The floor tray of a wheeled cabinet passes a water tank's weight to the frame below and locates the outer case. From the centre line, the cabinet's front and the tray's underside, the case is 657.6 mm wide inside with its back at y = 548.8, drops on 1 mm too far forward, and has screw holes at y = 70, 275 and 480, z = 17; a 1.2 mm kick plate covers the front, with holes at x = ±290, z = 21; tank bearers 30 mm wide, 27 mm of that flat underneath, lie at x = ±255, y = 13 to 537, with holes at y = 90 and 460; the flat tops of frame tubes support the tray up to y = 25 and from y = 525; 7.94 mm castor stems rise at x = ±311, y = 16 and 534, into 5/16-18 square nuts welded to the tray's floor; and a drain coupling with a thumb catch faces forward at x = 200, z = 19. One bearer end can press with 1,130 N on an uneven floor; we need 3,000 a year.

The tray has to locate the case and sit between the bearers and the frame, so I fold it from one laser-cut blank of 1.5 mm DC01 and powder-coat it. It is 656.6 mm wide and ends at y = 547.3. That leaves the case 0.5 mm a side to drop over it, and 1.5 mm behind to be pushed back.

Each bearer end overlaps a frame tube's flat top by 12 mm. The floor there is squeezed, not bent: 1,130 / (27 x 12) = 3.5 MPa on average.

The side and rear lips are 30 mm high, and the side lips take the case screws in 3.2 mm pilot holes. The front lip is 45 mm, because the drain window is 27 mm high and reaches z = 36. The window is 80 mm wide, for a thumb beside the coupling. The lips stop 3 mm short of each corner, two sheet thicknesses, so that the bends do not run into each other. Castor holes of 8.5 mm clear the stems. The nuts are welded on over them before the powder coat, and their threads are masked.

The model, in OpenSCAD:

```openscad
// Base.

$fn = 96;

WIDTH = 660;
DEPTH = 550;
HALF = WIDTH / 2;
T = 1.2;
BASE_T = 1.5;
BASE_LIP = 30;
BASE_FRONT = 45;
BASE_PLAY = 0.5;  // at each side: the case drops over it
BASE_SHORT = 1.5; // behind: the case is pushed back
PILOT = 3.2;      // for 4.2 tapping screws
CLEAR = 4.5;      // for the bearers' 4.2 tapping screws to pass
KICK_SCREWS = [[-290, 21], [290, 21]];
SIDE_SCREWS = [for (y = [70, 275, 480]) [y, 17]];
RAIL = 38;
FOOT_HOLE = 8.5;
FEET = [for (y = [16, DEPTH - 16], s = [-1, 1]) [s * (HALF - RAIL / 2), y]];
DRAIN_X = 200;
DRAIN_WINDOW = [80, 27];
BEARER_X = 255;
BEARER_SCREWS = [90, DEPTH - 90];

x = HALF - T - BASE_PLAY;
rear = DEPTH - T - BASE_SHORT;

// Section of a sheet from a to b with a lip up at each end, bent at an inside radius of t.
module fold(a, b, lip_a, lip_b, t) {
    module core()
        translate([a + 2 * t, 2 * t])
            square([b - a - 4 * t, 2 * max(lip_a, lip_b)]);

    intersection() {
        difference() {
            offset(r = 2 * t) core();
            offset(r = t) core();
        }
        polygon([
            [a - t, -t], [b + t, -t], [b + t, lip_b],
            [a + 2 * t, lip_b], [a + 2 * t, lip_a], [a - t, lip_a]
        ]);
    }
}

// The child outline at each spot, to reach on both sides of the plane.
module pierce(spots, reach = 3) {
    linear_extrude(2 * reach, center = true)
        for (p = spots) translate(p) children();
}

module oblong(size, r) {
    offset(r = r) square([size[0] - 2 * r, size[1] - 2 * r], center = true);
}

// The upright plane at y, with x and z as its axes.
module across(y) {
    translate([0, y, 0]) rotate([90, 0, 0]) children();
}

difference() {
    union() {
        // floor with the side lips
        across(rear - 2 * BASE_T)
            linear_extrude(rear - T - 4 * BASE_T)
                fold(-x, x, BASE_LIP, BASE_LIP, BASE_T);
        // floor with the front and rear lips
        translate([2 * BASE_T - x, 0, 0]) rotate([90, 0, 90])
            linear_extrude(2 * (x - 2 * BASE_T))
                fold(T, rear, BASE_FRONT, BASE_LIP, BASE_T);
    }
    pierce(FEET) circle(d = FOOT_HOLE);
    pierce([for (s = [-1, 1], y = BEARER_SCREWS) [s * BEARER_X, y]]) circle(d = CLEAR);
    rotate([90, 0, 90]) pierce(SIDE_SCREWS, HALF) circle(d = PILOT);
    across(T) pierce(KICK_SCREWS) circle(d = PILOT);
    across(T) pierce([[DRAIN_X, BASE_FRONT / 2]]) oblong(DRAIN_WINDOW, 8);
}
```
